- Closes the back of a robot's base and carries the cables and air tubes that enter there.
- Datum: base centreline and mounting face, seen from behind.
- Seat: a recess 116 x 146 mm, 2 mm deep, corners of 7 mm radius, from 12 to 158 mm high; M4 threads 52 mm to each side at heights 21, 86 and 151 mm.
- Behind the recess: the base's opening, 90 mm wide about the centreline and from 19 to 149 mm high, with a gasket let into the base round it. All that the panel carries inside must pass through.
- Connections: two M25 cable glands, three M12 air unions, one M20 suction union, one 25-pole D-sub mounted from behind (cut-out 42.5 x 11.4 mm, screws 47 mm apart).
- Inside it carries a wiring tray, whose flange has holes 19 mm left of centre at 29 and 54 mm and ends at 62 mm; a battery holder with M3 holes 66 mm apart; and one M4 earth point.
- The panel is drawn out with all of this attached. Indoor cleanroom, wiped down.
- 1,000 a year.

Everything here is a hole in a flat plate, so I laser cut it from 2 mm DC01 steel and powder coat it. Two millimetres fills the recess flush, and 115 x 145 mm leaves 0.5 mm all round.

Tray, battery holder and earth lug hang on studs pressed into plain 3 and 4 mm holes. No screw heads for them then show outside, and the nuts are reached from inside. The studs are pressed in before the coat, and their threads are masked. The coat insulates, and with it under the lug the panel may have no earth, so I also mask a circle of 12 mm round the earth stud on the inner face.

The power gland sits at 82 mm height. Its 30 mm nut reaches down to 64.7 mm at the corners and clears the tray's flange at 62 mm. The encoder gland sits on the other side at 38 mm. At 36 mm a corner of its nut that points down would reach 18.7 mm and foul the edge of the base's opening at 19 mm, so the panel wouldn't seat. The 2 mm more leave the corner 1.7 mm clear. The D-sub stands upright, which leaves width for the battery holder beside it. Its screw slots run into the cut-out, so one contour cuts both. Thread clearance is 0.4 mm on every gland and union hole.

The part in CadQuery (millimetres):

```python
"""Rear panel, lying flat: x runs to the right of the centreline as seen from behind, y up from the mounting face, and z from the inner face to the outer."""

import cadquery as cq

CLEAR = {3: 3.4, 4: 4.5, 5: 5.5, 6: 6.6, 8: 9}
SHEET = 2  # the panel's thickness
REAR_HALF, REAR_LOW_Z, REAR_HIGH_Z, REAR_CORNER = 58, 12, 158, 7
GLANDS_AT, GLAND_THREAD = [(-26, 82), (18, 38)], 25  # across, up: power, encoders
REAR_UNIONS_AT = [(-36, 140), (-36, 116), (-15, 127)]
UNION_THREAD = 12
SUCTION_AT = (28, 133)
SUCTION_THREAD = 20
REAR_DSUB_AT = (30, 88)
DSUB_CUTOUT = (42.5, 11.4)
DSUB_SCREWS = 47
REAR_TAPS_AT = [(y, z) for y in (-52, 52) for z in (21, 86, 151)]
CELL_AT = (6, 90)
CELL_SCREWS = 33
TRAY_STUDS_AT = [(-19, 29), (-19, 54)]
REAR_EARTH_AT = (-16, 106)  # a circle of 12 round it stays bare on the inner face
CELL_SCREWS_AT = [(CELL_AT[0], CELL_AT[1] + side * CELL_SCREWS) for side in (-1, 1)]


def rear_plate(inset=0):
    return (
        cq.Workplane("XY")
        .center(0, (REAR_LOW_Z + REAR_HIGH_Z) / 2)
        .rect(2 * (REAR_HALF - inset), REAR_HIGH_Z - REAR_LOW_Z - 2 * inset)
        .extrude(SHEET)
        .edges("|Z")
        .fillet(REAR_CORNER - inset)
    )


def dsub_cutout(at):
    """The connector's opening, standing upright, with its screw slots."""
    return (
        cq.Workplane("XY", origin=(*at, 0))
        .rect(DSUB_CUTOUT[1], DSUB_CUTOUT[0])
        .extrude(SHEET)
        .edges("|Z")
        .fillet(2)
        .union(
            cq.Workplane("XY", origin=(*at, 0))
            .slot2D(DSUB_SCREWS + 3.2, 3.2, 90)
            .extrude(SHEET)
        )
    )


result = (
    rear_plate(0.5)
    .cut(dsub_cutout(REAR_DSUB_AT))
    .faces(">Z")
    .workplane(origin=(0, 0, 0))
    .pushPoints(REAR_TAPS_AT)
    .hole(CLEAR[4])
    .pushPoints(GLANDS_AT)
    .hole(GLAND_THREAD + 0.4)
    .pushPoints(REAR_UNIONS_AT)
    .hole(UNION_THREAD + 0.4)
    .pushPoints([SUCTION_AT])
    .hole(SUCTION_THREAD + 0.4)
    .pushPoints(CELL_SCREWS_AT)
    .hole(3)
    .pushPoints([*TRAY_STUDS_AT, REAR_EARTH_AT])
    .hole(4)
)
```
